On a tracked mower the drive sprocket overhangs a 4 mm chassis wall. This part props the wall against the track's pull and leads it down into the track beam.

Datum: the wall's outer face and the top of its folded foot.
- The foot is 4 mm thick and runs 45 mm out. The inside corner between wall and foot has a 4 mm radius.
- Beyond the foot lies the flat top of the beam, 4 mm lower.
- The sprocket shaft is 112 mm above the foot and 57 mm behind this part.
- Peak track pull is 1,470 N, acting 82 mm out from the wall.
- The sprocket's inner face is 77 mm out, and the track's guide lugs pass 159 mm above the foot.
- Outdoors, in mud and wet grass.
- 1,200 a year.

The pull bends the wall outward with 1,470 N × 82 mm = 120 N m. A flat plate on edge, square to the wall, is the simplest prop. I cut it by laser from 4 mm S235, the same thickness as the plates that it is welded to.

It stands 145 mm tall and so ends 33 mm above the shaft. It is 38 mm deep at the knee and tapers to 16 mm at the top, because the load gathers toward the foot. A 30 mm radius at the knee avoids a sharp notch there.

The lower edge steps down 4 mm at 46 mm out, just past the end of the foot, and then rests on the beam as far as 70 mm. The pull therefore reaches the beam directly and doesn't only bend the foot. A 6 mm chamfer clears the radius in the wall's corner.

The model, in build123d:

```python
"""Drive rib."""

from math import radians, sin, tan
from build123d import *

PLATE = 4
WALL_Y = 300
FOOT_Y = 345
GUSSET_W = 70
RIB_H = 145
RIB_KNEE = 38
RIB_TOP = 16


def upward(face):
    return face if face.normal_at().Z > 0 else -face


def outline(*corners):
    """A polygon; a third number rounds that corner."""
    points, runs = [Vector(c[:2]) for c in corners], []
    for k, corner in enumerate(corners):
        p, r = points[k], corner[2] if len(corner) > 2 else 0
        a, b = (points[k - 1] - p).normalized(), (points[(k + 1) % len(points)] - p).normalized()
        half = radians(a.get_angle(b)) / 2
        runs.append((p + a * r / tan(half), p + (a + b).normalized() * r * (1 / sin(half) - 1), p + b * r / tan(half)) if r else (p,))
    edges = []
    for run, following in zip(runs, runs[1:] + runs[:1]):
        if len(run) == 3:
            edges.append(Edge.make_three_point_arc(*run))
        if (following[0] - run[-1]).length > 1e-6:
            edges.append(Edge.make_line(run[-1], following[0]))
    return upward(Face(Wire(edges)))


def pad(plane, sketch, amount, mode=Mode.ADD, taper=0):
    extrude(plane * sketch, amount, dir=plane.z_dir, mode=mode, taper=taper)


height = RIB_H
knee = RIB_KNEE
top = RIB_TOP

step = FOOT_Y - WALL_Y + 1
with BuildPart() as part:
    pad(Plane.XY, outline((0, 6), (6, 0), (step, 0), (step, -PLATE), (GUSSET_W, -PLATE), (GUSSET_W, 1), (knee, 20, 30), (top, height), (0, height)), PLATE)

result = part.part
```
